A thin sheet shield protects the plugs on top of an electronics box on the open side of a robot, and this part holds it to the robot's 8 mm aluminium frame plate. The shield is an angle of 1.5 mm sheet, 50 mm tall: one leg stands upright on the frame at the outer edge, and the other runs 45 mm inwards over the plugs, 33.5 mm in front of the frame. The part must sit inside that angle, level with its top and against the upright leg, while the nearest plug starts 17 mm inboard of the leg; the shield may be pushed by hand with 50 N. We build 600 a year.

A block in the corner of the angle lets the shield stay a simple single bend. It is sawn from 6061 bar and drilled, which suits so plain a shape.

At 12 mm wide it stays 5 mm clear of the nearest plug. It is 35 mm long and 23 mm high, which backs about half of the upright leg and leaves 10.5 mm under the shield's front for the heads of its own screws.

Two M4 screws, 13 mm apart, go down through it into the frame. Two M4 threads in its outer side, 6 and 18 mm above the frame, take the shield; with two, it cannot turn. They lie 6 mm below the top, and the first frame screw 16 mm below it, so the crossing holes keep nearly 6 mm of metal between them.

CAD program (CadQuery, mm):

```python
"""Shield block. Its origin, as the shield's, is its outer upper corner on the frame; x points outwards, y up and z away from the frame."""

import cadquery as cq

CLEAR = {3: 3.4, 4: 4.5, 5: 5.5, 6: 6.6, 16: 17}
SHIELD_BLOCK = (12, 35, 23)
SHIELD_BLOCK_SCREWS, SHIELD_SCREWS = [(-6, -16), (-6, -29)], [(-6, 6), (-6, 18)]  # into the frame: x, y; for the shield: y, z

width, length, height = SHIELD_BLOCK
stand = (
    cq.Workplane("XY")
    .box(width, length, height, centered=False)
    .translate((-width, -length, 0))
    .copyWorkplane(cq.Workplane("XY", origin=(0, 0, height)))
    .pushPoints(SHIELD_BLOCK_SCREWS)
    .hole(CLEAR[4])
    .copyWorkplane(cq.Workplane("YZ"))
    .pushPoints(SHIELD_SCREWS)
    .hole(4, width)
)

result = stand
```
